- Carries the cutter and the rotor of a 0.32 Nm motor spindle, at up to 30,000 rpm.
- All positions count from the nose tip.
- Tool end: DIN 6499 ER20 collet, shanks to 13 mm, M24 x 1 clamping nut tightened to 28 Nm against a spanner. The fixed cover begins at 18 mm.
- M25 x 0.75 nut at 19 to 26 mm. It clamps a seal ring, two bearings of 25 mm bore and a spacer, which end at 61.5 mm.
- Fixed lip of 30.5 mm bore at 62.5 to 64.5 mm.
- Rotor, 18.00 mm bore, at 75.5 to 133.5 mm, with a 5 mm shrunk ring at each end.
- Rear bearing, 15 mm bore, at 149.5 to 156.5 mm, held by a recessed disc and an M5 screw.
- 200 N on the nose, sideways or axial; 89 N reaction at the rear bearing.
- Yearly need: 200.

Cone and bearing seats must share one axis, so they are ground on one piece. I turn it from 31CrMoV9, nitride it for a hard cone and seats, and grind it.

Diameters fall from a 29.5 mm collar toward both ends, so the front bearings go on from the nose and the rotor from the rear. The M25 x 0.75 nut's core, about 24.2 mm, passes the 24 mm nose. The collar clears the fixed lip by 0.5 mm.

A 21 mm hexagon fills the space between nose thread and cover. Behind the cone, a 13.5 mm bore runs to 42 mm deep for long shanks. Seats are 25.002 mm for a light press, 18.03 mm for the shrunk rotor and 15.005 mm at the rear. The last runs 1.7 mm past its bearing to centre the disc.

The worst bending is at the front of the rotor seat: 89 × 82.5 / 573 = 13 MPa. Flats of 16 mm behind the rotor hold the shaft while the bearing nut is tightened.

The part in OpenSCAD (millimetres):

```openscad
// Shaft.

$fn = 96;

// The model's z = 0 is the nose tip, and names in _AT count from it. Names in _Z count from the housing's front face.
OVERHANG = 19.5;  // nose tip to the housing's front face
TAP_DRILL = 4.2;  // M5
FRONT_BORE = 25;  // 7005
FRONT_W = 12;
REAR_BORE = 15;  // 71902: it passes through the stator, so the shaft goes in and out complete
REAR_W = 7;
// run-out grooves for threads and grinding wheels
RELIEF = 0.5;
RELIEF_W = 2;
REAR_RELIEF_W = 0.9;
COVER_PROUD = 1.5;
COVER_T = 6;
COVER_SPIGOT = 2;
NUT_H = 7;
MAZE_H = 6.5;
SPACER_H = 5;
CARRIER_Z = COVER_T - COVER_PROUD;
MAZE_Z = CARRIER_Z + COVER_SPIGOT;
SPACER_Z = MAZE_Z + MAZE_H + FRONT_W;
COLLAR_Z = SPACER_Z + SPACER_H + FRONT_W;
STACK_Z = 62;
STACK_H = 46;
ROTOR_BORE = 18;
ROTOR_SHRINK = 0.03;
END_RING_H = 6;
BAR_L = STACK_H + 2 * END_RING_H;
BALANCE_H = 5;
CAGE_Z = STACK_Z - END_RING_H;
REAR_Z = 130;  // underside of the rear bearing
RETAINER_RECESS = 2;
NOSE_D = 24;
NOSE_L = 12;
NECK_D = 22.7;
HEX_AF = 21;
HEX_L = 6;
ER_MOUTH = 20;
ER_ANGLE = 8;
SHANK_D = 13.5;  // room for shanks to 13
SHANK_DEPTH = 42;
ER_DEPTH = (ER_MOUTH - SHANK_D) / 2 / tan(ER_ANGLE);
COLLAR_D = 29.5;
COLLAR_H = 4;
WAIST_D = 24;
NUT_AT = OVERHANG + MAZE_Z - NUT_H;
SEAT_AT = OVERHANG + MAZE_Z + 0.5;
COLLAR_AT = OVERHANG + COLLAR_Z;
ROTOR_AT = OVERHANG + CAGE_Z - BALANCE_H;
ROTOR_END = OVERHANG + CAGE_Z + BAR_L + BALANCE_H;
REAR_AT = OVERHANG + REAR_Z;
FRONT_SEAT = FRONT_BORE + 0.002;  // light press
REAR_SEAT = REAR_BORE + 0.005;  // k5
ROTOR_SEAT = ROTOR_BORE + ROTOR_SHRINK;  // shrunk
SHAFT_L = REAR_AT + REAR_W + RETAINER_RECESS - 0.3;  // the ground journal runs on, and centres the retainer
FLATS_AF = 16;  // hold the shaft while its nut is torqued
FLATS_AT = ROTOR_END + 2;
// root diameter, middle, width
SHAFT_RELIEFS = [
    [23.8, SEAT_AT - RELIEF_W / 2, RELIEF_W],
    [FRONT_BORE - RELIEF, COLLAR_AT - RELIEF_W / 2, RELIEF_W],
    [REAR_BORE - RELIEF, REAR_AT + REAR_RELIEF_W / 2, REAR_RELIEF_W]
];
// M5 and the centre in the rear end
END_TAP = 10;
END_DRILL = 13;
CENTRE_D = 7;
CENTRE_ANGLE = 60;
eps = 0.01;

// diameter, z and, where the corner is chamfered, the chamfer
SHAFT = [
    [ER_MOUTH, 0],
    [NOSE_D, 0, 0.8],
    [NOSE_D, NOSE_L],
    [NECK_D, NOSE_L + 1],
    [NECK_D, NOSE_L + 3],
    [NOSE_D, NOSE_L + HEX_L],
    [NOSE_D, NUT_AT],
    [FRONT_BORE, NUT_AT + 0.5],
    [FRONT_BORE, SEAT_AT - RELIEF_W],
    [FRONT_SEAT, SEAT_AT],
    [FRONT_SEAT, COLLAR_AT],
    [COLLAR_D, COLLAR_AT, 0.3],
    [COLLAR_D, COLLAR_AT + COLLAR_H],
    [WAIST_D, ROTOR_AT],
    [ROTOR_SEAT, ROTOR_AT],
    [ROTOR_SEAT, ROTOR_END],
    [ROTOR_BORE - 0.2, ROTOR_END + 1],
    [ROTOR_BORE - 0.2, REAR_AT],
    [REAR_SEAT, REAR_AT],
    [REAR_SEAT, SHAFT_L, 0.5],
    [0, SHAFT_L],
    [0, SHANK_DEPTH],
    [SHANK_D, SHANK_DEPTH],
    [SHANK_D, ER_DEPTH]
];

function point(p) = [p[0] / 2, p[1]];

// The point a given distance from one corner towards another.
function towards(p, q, distance) =
    let (way = point(q) - point(p))
    point(p) + distance * way / norm(way);

// A section's points, with each chamfered corner as two.
function chamfered(section) =
    let (n = len(section))
    [for (i = [0 : n - 1])
        let (p = section[i], before = section[(i + n - 1) % n], after = section[(i + 1) % n])
        each len(p) == 2
            ? [point(p)]
            : [towards(p, before, p[2]), towards(p, after, p[2])]];

module groove(land, root, middle, width) {
    translate([root / 2, middle - width / 2])
        square([(land - root) / 2, width]);
}

// Blind tapped hole, down from the origin.
module tapped(size, thread, drilled) {
    translate([0, 0, -thread])
        cylinder(h = thread + eps, d = size);
    translate([0, 0, -drilled])
        cylinder(h = drilled + eps, d = TAP_DRILL);
}

// Countersink, down from the origin.
module centre(d, angle) {
    depth = d / 2 / tan(angle / 2);
    translate([0, 0, -depth])
        cylinder(h = depth + eps, r1 = 0, r2 = (depth + eps) * tan(angle / 2));
}

difference() {
    rotate_extrude()
        difference() {
            polygon(chamfered(SHAFT));
            for (relief = SHAFT_RELIEFS)
                groove(COLLAR_D + 1, relief[0], relief[1], relief[2]);
        }

    // spanner flats
    translate([0, 0, NOSE_L])
        linear_extrude(HEX_L)
            difference() {
                circle(NOSE_D);
                rotate(30)
                    circle(d = HEX_AF / cos(30), $fn = 6);
            }
    translate([0, 0, FLATS_AT])
        linear_extrude(HEX_L)
            difference() {
                circle(NOSE_D);
                square([FLATS_AF, NOSE_D], center = true);
            }

    translate([0, 0, SHAFT_L]) {
        centre(CENTRE_D, CENTRE_ANGLE);
        tapped(5, END_TAP, END_DRILL);
    }
}
```
